If a wheel or axle of a monorail trolley breaks, something must land on the beam's lower flange before the hoist falls. Datum: the side plate's inner face, and the runway's top.

- Fixed to that face, 140 along from the trolley's middle; the axles are at 84.
- The flange's edge is 20.5 from the face and the web 55.
- Underside 4 above the runway.
- A wheel rim turns 12 from the lug's middle plane.
- The trolley takes curves of 1,000 radius with 2 of side play each way.
- Load when it catches: 1.6 kN.
- 120 a year.

The reach has to suit the curve. Between the axle and the lug, the track bows sideways by (140² - 84²) / 2,000 = 6.3 mm, and play adds up to 2 x 140 / 84 = 3.3. A reach of 39 leaves 16 to the web on a straight, so about 6 in the curve. It overlaps the flange by 18.5, and about 9 remain when the beam moves the other way.

The lug is a flat of S235, 8 thick, which stays 8 clear of the wheel rim. It is 30 high at the weld and 15 at the tip, following the bending moment. With 1.6 kN right at the tip, the root sees 1,600 x 39 / 1,200 = 52 MPa.

Laser cutting gives the taper and the rounded tip at no extra cost.

CAD program (CadQuery, mm):

```python
"""Drop stop. From the side plate's inner face and the lug's underside, which is 4 above the runway: x towards the web, y up."""

import cadquery as cq

SIDE_Y = 58
SIDE_T = 8
DROP_Y = 19
DROP_H = 30

reach = SIDE_Y - DROP_Y
lug = (
    cq.Workplane("XY", origin=(0, 0, -SIDE_T / 2))
    .polyline([(0, 0), (reach, 0), (reach, DROP_H / 2), (0, DROP_H)])
    .close()
    .extrude(SIDE_T)
    .edges("|Z").edges(">X").edges("<Y").fillet(3)
    .edges("|Z").edges(">X").edges(">Y").fillet(5)
)

result = lug
```
